Seal the lid of an outdoor electronics box to IP67.

The lid screws down until it lands on the box's edge. A flat rim lies inside that edge, 2 mm below the lid's underside. The rim measures 129 × 373 mm outside and 105 × 349 mm inside. Taking its centre as datum, ten M3 screws pass into it, at ±58.5 mm across and at 0, ±89 and ±178 mm along. Their threads run right through the rim into the box, and are set with threadlocker.

The lid is only 2 mm sheet, so the seal must not push hard. Temperatures run from −20 to +45 °C, warmer inside because of a radio unit. The lid comes off for service and goes back on the same seal. One per box, 200 boxes a year.

Ten small screws and a thin lid call for a soft seal. Solid rubber would need far more force over this area, so I use closed-cell EPDM foam, which also keeps water out of its own body.

It is 3 mm thick and the gap is 2 mm, so it is squeezed by a third when the lid lands. At about 0.1 MPa over 11,200 mm² that takes 1.1 kN, or 110 N a screw.

The ring measures 128.5 × 372.5 mm outside, which lets it drop inside the box's walls with 0.25 mm to spare. Inside it follows the rim's opening, leaving a band 11.75 mm wide. Ten 3.4 mm holes let the screws through and hold the ring in place during fitting. They don't seal on the screws: water that gets under a head can follow the screw down to its thread, where only the threadlocker keeps it out of the box. So the threads are cleaned and get fresh threadlocker each time the lid goes back on. The ring is cut flat from sheet in one piece, with no joint to leak.

The model, in build123d:

```python
"""Right gasket."""

from build123d import *

UP = (0, 0, 1)
UNDER = (Align.CENTER, Align.CENTER, Align.MAX)
SIDES = (-1, 1)
CLEAR = {3: 3.4, 4: 4.5, 5: 5.5, 6: 6.6, 8: 9, 12: 12.2, 16: 16.2, 20: 20.2}
FOAM_T = 3
BOX_T = 2
BOX_LIP = 14
LID_SCREW_IN = 8
RIGHT_BOX = (133, 377, 86)
RIGHT_LID_SCREWS = [(x * (RIGHT_BOX[0] / 2 - LID_SCREW_IN), k * 89) for x in SIDES for k in range(-2, 3)]


def at(x, y, z, way=UP, toward=None):
    """A place whose z axis points along way, and whose x axis along toward."""
    return Location(Plane((x, y, z), x_dir=toward, z_dir=way))


def on(z, spots, way=UP):
    return [at(x, y, z, way) for x, y in spots]


def drilled(places, d, depth, blind=False):
    with Locations(*places):
        Cylinder(d / 2, depth, align=UNDER, mode=Mode.SUBTRACT)
    if blind:
        with Locations(*[place * Pos(0, 0, -depth) for place in places]):
            Cone(0, d / 2, 0.3 * d, align=UNDER, mode=Mode.SUBTRACT)


def rounded(width, height, radius, z=0):
    with BuildSketch(Plane.XY.offset(z)) as sketch:
        RectangleRounded(width, height, radius)
    return sketch.sketch


size = RIGHT_BOX
screws = RIGHT_LID_SCREWS

with BuildPart() as part:
    extrude(rounded(size[0] - 2 * BOX_T - 0.5, size[1] - 2 * BOX_T - 0.5, 1), FOAM_T)
    extrude(rounded(size[0] - 2 * BOX_LIP, size[1] - 2 * BOX_LIP, 3), FOAM_T, mode=Mode.SUBTRACT)
    drilled(on(FOAM_T, screws), CLEAR[3], FOAM_T)

result = part.part
```
